Design the block that joins a robot's hub-motor axle to its upright guide rods. Origin on the axle's centre line, midway between the rods; x along the axle, y along the robot; mm.

- Rods: 12 across, at y ±50. Ball bushings on them, 21 outside and 57 long, span z −4 to 53 and are bonded in. They must be parallel.
- Springs, 27 outside and 23 inside, stand round the bushings at z 31.
- Axle: 16 across, with a flat 6.5 above its centre. It is gripped over 36 of length by a plate from below, whose top is at z −8 and whose M5 screws stand at (±9,±14).
- Rubber stops meet the underside round each rod.
- Loads: 7 N m of motor torque; 540 N upward, 55 outboard of the rods.
- The hub begins 19 outboard; posts stand beyond y ±104.
- 600 a year.

Two parallel bores and a keyed slot in one small block call for milling. 6061-T6 aluminium keeps the unsprung weight down. The block is 36 × 132 × 38 mm.

Both bushing seats are bored from above in one set-up, which makes them parallel. They are 21 mm across and 35 deep, on a 3 mm floor with a 14 mm hole for the rod. The bushings stand 22 mm out of the top and so centre the springs.

The slot below is 16.06 mm wide and 13.5 high, so its roof meets the axle's flat. Torque presses on a face 9.3 × 36 mm: 7,000 × 6/(36 × 9.3²) = 13 MPa at its edge while clamped. The underside lies at z −7, 1 mm clear of the plate, so the screws squeeze the axle and not the block. Above the slot 24.5 mm remain: 540 × 100/4 over 3,600 mm³ is under 4 MPa, and the offset adds 3 in shear.

The part in build123d (millimetres):

```python
"""Wheel carrier. Here z = 0 is its underside, 7 below the axle's centre line."""

from build123d import *

pitch = {3: 0.5, 4: 0.7, 5: 0.8, 6: 1, 8: 1.25, 22: 1.5}


def grid(dx, dy, x=0, y=0):
    """The corners of a rectangle, or a pair of points if one side is 0."""
    return sorted({(x + i * dx / 2, y + j * dy / 2) for i in (-1, 1) for j in (-1, 1)})


wheel_d = 140
axle_z = wheel_d / 2
shank_d = 16
shank_flat = 6.5
carrier_w = 36
carrier_l = 132
carrier_h = 38
carrier_r = 10
carrier_z = axle_z - shank_d / 2 + 1  # stands 1 clear of the clamp, which so squeezes the axle
clamp_screws = grid(18, 28)
clamp_tap = 10
rod_pitch = 100
bush_d = 21
bush_floor = 3
bush_relief = 14
BELOW, ABOVE = (Align.CENTER, Align.CENTER, Align.MAX), (Align.CENTER, Align.CENTER, Align.MIN)


def turned(*profile):
    """A half section about z from (diameter, z) corners."""
    with BuildSketch(Plane.XZ) as sketch:
        with BuildLine():
            Polyline(*[(d / 2, z) for d, z in profile], close=True)
        make_face()
    return sketch.sketch


def openings(*boxes, r=10):
    """A sketch of rounded rectangles; each is its width, its length and its centres."""
    with BuildSketch() as sketch:
        for w, length, centres in boxes:
            with Locations(*centres):
                RectangleRounded(w, length, min(r, w / 2 - 0.01, length / 2 - 0.01))
    return sketch.sketch


def tapped(d, depth):
    """A blind tapped hole from z = 0 downward: chamfered mouth, thread, and the tap drill's end."""
    core, floor = round(d - pitch[d] + 0.001, 1), depth + 4 * pitch[d]
    with BuildPart() as hole:
        revolve(turned((0, 0), (d + 1, 0), (d, -0.5), (d, -depth), (core, -depth), (core, -floor), (0, -floor - 0.3 * core)), Axis.Z)
    return hole.part


carrier_slot_w, carrier_slot_h = shank_d + 0.06, axle_z + shank_flat - carrier_z

with BuildPart() as part:
    extrude(openings((carrier_w, carrier_l, [(0, 0)]), r=carrier_r), carrier_h)
    Box(carrier_w, carrier_slot_w, carrier_slot_h, align=ABOVE, mode=Mode.SUBTRACT)
    with Locations(*[(x, y, carrier_h) for x, y in grid(0, rod_pitch)]):
        CounterBoreHole(bush_relief / 2, bush_d / 2, carrier_h - bush_floor)
        Cone(bush_d / 2, bush_d / 2 + 0.5, 0.5, align=BELOW, mode=Mode.SUBTRACT)
    with Locations(*[Location((x, y, 0), (180, 0, 0)) for x, y in clamp_screws]):
        add(tapped(5, clamp_tap), mode=Mode.SUBTRACT)

result = part.part
```
